A small coreless motor drives a servo's gear train through this pinion, which turns at 21,700 rpm and passes 7.1 mN·m at stall, in both directions.

Heights in mm from the motor's front face:
- Shaft: ground, Ø1, plain, ending at 2.3. The motor's bush stands up to 0.5.
- Driven wheel: 23 teeth, module 0.3, 25° pressure angle, profile shift −0.45, tip Ø7.2. Its axis is 4.5 away and its teeth lie between 1.68 and 2.13.
- The motor is fitted with the pinion already on it, through a Ø3.5 hole.
- The pinion must not slip or creep on the shaft. There is no room for a screw or key.
- Greased, inside a closed gear room.
- 5,000 a year.

A centre distance of 4.5 at module 0.3 means 30 teeth in all, so the pinion has 7. So few teeth need a shift of at least 0.375 against undercut; +0.45 balances the wheel's −0.45. At full height such teeth would come to a point, so the tip is cut to Ø2.88, which leaves a land of 0.07 and passes the Ø3.5 hole.

The blank is turned from 16MnCr5, its bore broached, and the teeth hobbed. It stays soft. Only 0.32 of metal lies between bore and tooth root, and that rim must give when pressed on; a hardened one could crack. The bore is Ø0.985, +0.006/0, for a press of up to 0.015. Even 50 MPa of grip over 1.3 mm, at a friction of 0.12, holds 12 mN·m against the 7.1 needed.

It is 1.5 long, from 0.8 to the shaft's end, so it clears the bush and covers the wheel's full face. A 0.1 chamfer starts it on the shaft.

The part in FreeCAD (millimetres):

```python
"""Motor pinion; z = 0 is its chamfered end, toward the motor and 0.8 above the motor's front face."""

import FreeCAD as App
import Part
from FreeCAD import Vector
from math import acos, cos, pi, radians, sin, tan

PRESSURE_ANGLE, TOOTH_PLAY = 25, 0.006  # degrees; each tooth is thinned by the play, on the pitch circle, for backlash
FINE = 0.3
SHIFT = 0.45
MOTOR_PINION = (FINE, 7, SHIFT, 2.88)  # module, teeth, shift, tip_d
PIN_CHAMFER = 0.1
MOTOR_PINION_L = 1.5
MOTOR_PINION_PRESS = 0.015
MOTOR_SHAFT_D = 1


def polar(r, angle):
    return Vector(r * cos(angle), r * sin(angle), 0)


def gear_outline(module, teeth, shift, tip_d):
    """Involute teeth with rounded roots; the first tooth points along +x."""
    angle, pitch_r = radians(PRESSURE_ANGLE), module * teeth / 2
    base_r, root_r, tip_r = pitch_r * cos(angle), pitch_r - module * (1.25 - shift), tip_d / 2
    thickness = module * (pi / 2 + 2 * shift * tan(angle)) - TOOTH_PLAY

    def half(r):
        roll = acos(min(1, base_r / r))
        return thickness / (2 * pitch_r) + tan(angle) - angle - tan(roll) + roll

    foot_r, mid_r, step = root_r + module / 5, (base_r + tip_r) / 2, 2 * pi / teeth
    outline = []
    for centre in (k * step for k in range(teeth)):
        right, left = (
            [polar(r, centre + side * half(r)) for r in (foot_r, base_r, mid_r, tip_r)] for side in (-1, 1)
        )
        outline += [
            Part.LineSegment(right[0], right[1]),
            Part.Arc(right[1], right[2], right[3]),
            Part.Arc(right[3], polar(tip_r, centre), left[3]),
            Part.Arc(left[3], left[2], left[1]),
            Part.LineSegment(left[1], left[0]),
            Part.Arc(left[0], polar(root_r, centre + step / 2), polar(foot_r, centre + step - half(foot_r))),
        ]
    return Part.Face(Part.Wire([curve.toShape() for curve in outline]))


bore_r = (MOTOR_SHAFT_D - MOTOR_PINION_PRESS) / 2
part = gear_outline(*MOTOR_PINION).extrude(Vector(0, 0, MOTOR_PINION_L))
part = part.cut(Part.makeCylinder(bore_r, MOTOR_PINION_L))
part = part.cut(Part.makeCone(bore_r + PIN_CHAMFER, bore_r, PIN_CHAMFER))

result = part
Part.show(result)
```
